Design one blade of a two-bladed folding rotor that turns clockwise seen from above. Two such rotors fly on each craft, with two of the opposite hand.

- The blade swings freely on a steel shoulder screw 5 mm from the rotor's axis. Its shank is 3.0 mm thick and 2.3 mm high above the motor's top; its head is 4.4 mm across and 1.2 mm high.
- The rotor disc may be 120 mm across at most.
- Two blades must lift 1.1 N at 14,000 rpm and 0.6 N at about 10,300.
- Spin must straighten the blade, so it may not bind on the screw.
- Assemblers must tell the two hands apart by eye; clockwise motor arms are marked with one dot.
- Outdoor use, 0 to 40 °C, with knocks from grass and twigs.
- 400,000 a year.

At 14,000 rpm a blade of 0.86 g, centred 27 mm from the rotor's axis, pulls with 0.00086 x 0.027 x 1,466² = 50 N. Glass-filled nylon (PA6-GF30) carries that and stays stiff in a thin moulding.

- The boss is 6.4 mm across. Round the 3.2 mm hole it leaves 3.2 x 2.05 mm of section, loaded to about 8 MPa.
- A counterbore takes the screw's head. The 2.05 mm seat under the 2.3 mm shank leaves 0.25 mm of end play, so the blade swings freely.
- The tip lies 49.8 mm from the pivot, for a disc of 110 mm.
- The chord is widest, 16.2 mm, 20 mm from the pivot. Pitch falls from about 15° there to 9° near the tip, where the air meets the blade faster.
- Both edges end in a land of 0.65 mm, which the melt can fill.
- One raised pip near the root marks the hand.

The model, in CadQuery:

```python
"""Clockwise blade. One diagonal pair of rotors turns the other way, so that the torques cancel."""

import cadquery as cq

PIP, PIP_PITCH = 1.2, 2  # one pip on clockwise blades and their arms, two on the others
BOSS_D = 6.4
BOSS_H = 3.5
HEAD_D = 4.4
SHANK_D = 3
SHANK_H = 2.3
BLADE = [  # from the pivot: x; y of the leading and the trailing edge; their heights over the motor; thickness; camber
    (2.3, 1.7, -1.7, 2.4, 1.7, 1.6, 0.1),
    (5, 2.6, -2.8, 2.8, 1.4, 1.5, 0.15),
    (9, 4.2, -5.2, 3.3, 1.1, 1.4, 0.35),
    (14, 5.8, -8.4, 3.6, 0.2, 1.3, 0.6),
    (20, 6.4, -9.8, 3.6, -0.9, 1.25, 0.75),
    (28, 6.0, -8.8, 3.0, -0.8, 1.2, 0.7),
    (38, 4.8, -6.4, 2.3, 0.0, 1.1, 0.5),
    (46, 3.3, -4.7, 1.7, 0.4, 1.0, 0.3),
    (49.8, 1.2, -3.9, 1.3, 0.6, 0.9, 0.15),
]
BLADE_STATIONS, BLADE_EDGE = 18, 0.65  # a land that fills


def evenly(rows, count):
    """Rows at even steps of their first column, on curves that never overshoot the given ones."""
    steps = [b[0] - a[0] for a, b in zip(rows, rows[1:])]
    rates = [[(v - u) / h for u, v in zip(a, b)] for a, b, h in zip(rows, rows[1:], steps)]
    slopes = [rates[0], *([2 * p * q / (p + q) if p * q > 0 else 0 for p, q in zip(a, b)] for a, b in zip(rates, rates[1:])), rates[-1]]
    out = []
    for i in range(count):
        s, k = i * sum(steps) / (count - 1), 0
        while k < len(steps) - 1 and s > steps[k]:
            s, k = s - steps[k], k + 1
        t, h = s / steps[k], steps[k]
        out.append([(1 + 2 * t) * (1 - t) ** 2 * a + t * (1 - t) ** 2 * h * p + t * t * (3 - 2 * t) * b + t * t * (t - 1) * h * q for a, b, p, q in zip(rows[k], rows[k + 1], slopes[k], slopes[k + 1])])
    return out


def blade_section(x, lead, trail, z_lead, z_trail, thick, camber):
    """A cambered section, thickest a little ahead of its middle, with a land at each edge."""
    def face(way):
        return [(lead + (trail - lead) * t, z_lead + (z_trail - z_lead) * t + rise * camber + way * (BLADE_EDGE + rise * (thick - BLADE_EDGE)) / 2) for t, rise in ((0, 0), (0.45, 1), (1, 0))]
    upper, lower = face(1), face(-1)
    return (
        cq.Workplane("YZ", origin=(x, 0, 0))
        .moveTo(*upper[0])
        .threePointArc(upper[1], upper[2])
        .lineTo(*lower[2])
        .threePointArc(lower[1], lower[0])
        .close()
        .val()
    )


boss = (
    cq.Workplane("XY", origin=(0, 0, 0.05))
    .circle(BOSS_D / 2)
    .extrude(BOSS_H - 0.05)
    .edges("%CIRCLE")
    .chamfer(0.3)
)
wing = cq.Solid.makeLoft([blade_section(*row) for row in evenly(BLADE, BLADE_STATIONS)])

# The mark of a rotor's hand: a low cone on the blade's upper face
x, _, _, z_lead, z_trail, thick, camber = BLADE[2]
z = (z_lead + z_trail + thick) / 2 + camber
pip = cq.Solid.makeCone(PIP / 2 + 0.1, PIP / 2 - 0.2, 0.6, cq.Vector(x - PIP_PITCH / 2, 0, z - 0.3))

blade = (
    boss.union(cq.Workplane(obj=wing))
    .union(cq.Workplane(obj=pip))
    .copyWorkplane(cq.Workplane("XY", origin=(0, 0, BOSS_H)))
    .cboreHole(SHANK_D + 0.2, HEAD_D + 0.2, BOSS_H - SHANK_H + 0.2)
)

result = blade.mirror("XZ")
```
